People near a robot arm must see its state from any side, by a blue LED ring behind the tool flange that needs a cover that lets light out and keeps coolant mist from getting in. Measured toward the tool from the shoulder of the flange's seat, the seat is 76 mm across and 28 mm long, with a 63 mm nose beyond; the shoulder is 91 mm across, and the LED ring, 81 mm across, lies from 7 to 17 mm. A slot for its lead, 10 mm wide with its floor 33 mm from the axis, runs from the LEDs to the seat's tool end, opens into the hollow flange and has to be closed too; the cover carries no load, and 100 are needed a year.

Light has to leave all round, so the cover is one closed ring of translucent resin. It can only come on from the nose, over the LEDs.

That sets the inside. From the shoulder to 18 mm the bore is 82.2 mm, which clears the LED ring by 0.6 mm; from there to its end at 24 mm it narrows to 76.2 mm and sits on the flange. The outside is 91 mm, flush with the shoulder, with a 3 mm chamfer toward the tool. Over the LEDs the wall is 4.4 mm.

A key 9.6 mm wide reaches into the slot and runs on to 28 mm, the seat's end. It leaves 0.2 mm on each side for the sealant in which the whole ring is bedded.

Resin printing makes ring, step and key in one piece without a mould.

The part in build123d (millimetres):

```python
"""Light ring. Bedded in sealant all round. Its key fills the open end of the flange's slot"""

from typing import NamedTuple
from build123d import *

RUN = 0.2


class Mouth(NamedTuple):
    """The socket that takes a spigot; radial screws hold the two together, under a rubber band."""
    r: float
    seat: float
    bore: float
    depth: float
    m: float
    screw: float
    count: int


SMALL_MOUTH = Mouth(r=45.5, seat=44.5, bore=40, depth=9, m=3, screw=10, count=6)
GLOW_FROM = 12
GLOW_LEN = 24
GLOW_SEAT_R = 38
GLOW_SEAT_END = 40
LED_T = 2.5
LED_W = 10
LED_SLOT_W, LED_SLOT_X = 10, 33  # open to the seat's end: the LED ring slides on with its lead in it, and the bus plug, 8 x 3.2, passes it


class Blend(float):
    """The radius of a rounded corner of a profile."""


def broken(profile):
    """A profile of (r, z) corners in which a third number is a chamfer, unless it is a Blend."""
    points = []
    for before, corner, after in zip(profile[-1:] + profile[:-1], profile, profile[1:] + profile[:1]):
        here = Vector(*corner[:2])
        points += [tuple(here + (Vector(*other[:2]) - here).normalized() * corner[2])[:2] for other in (before, after)] if len(corner) > 2 and not isinstance(corner[2], Blend) else [corner]
    return points


def turn(profile, mode=Mode.ADD, at=Location()):
    """Revolves an (r, z) profile about the z axis of a place."""
    plane = Plane(at * Plane.XZ.location)
    with BuildSketch(plane) as section:
        Polygon(*(corner[:2] for corner in broken(profile)), align=None)
        for r, z, radius in (corner for corner in broken(profile) if len(corner) > 2):
            fillet(section.vertices().sort_by_distance((r, z, 0))[0], radius)
    return revolve(section.sketch, Axis(plane.origin, plane.y_dir), mode=mode)


def block(x, y, z, mode=Mode.ADD, radius=0):
    """A box between pairs of limits, with its upright edges rounded."""
    with BuildSketch(Plane.XY.offset(min(z))) as section:
        with Locations((sum(x) / 2, sum(y) / 2)):
            size = abs(x[1] - x[0]), abs(y[1] - y[0])
            RectangleRounded(*size, radius) if radius else Rectangle(*size)
    return extrude(section.sketch, abs(z[1] - z[0]), mode=mode)


def about(middle, size):
    return middle - size / 2, middle + size / 2


seat, step = GLOW_SEAT_R + 0.1, (GLOW_LEN + LED_W) / 2 + 1
with BuildPart() as part:
    turn([(seat + LED_T + 0.5, 0), (SMALL_MOUTH.r, 0), (SMALL_MOUTH.r, GLOW_LEN, 3), (seat, GLOW_LEN), (seat, step), (seat + LED_T + 0.5, step)])
    for x, end in ((seat + 1, GLOW_LEN), (seat - 2, GLOW_SEAT_END - GLOW_FROM)):
        block((LED_SLOT_X + RUN, x), about(0, LED_SLOT_W - 2 * RUN), (step, end))

result = part.part
```
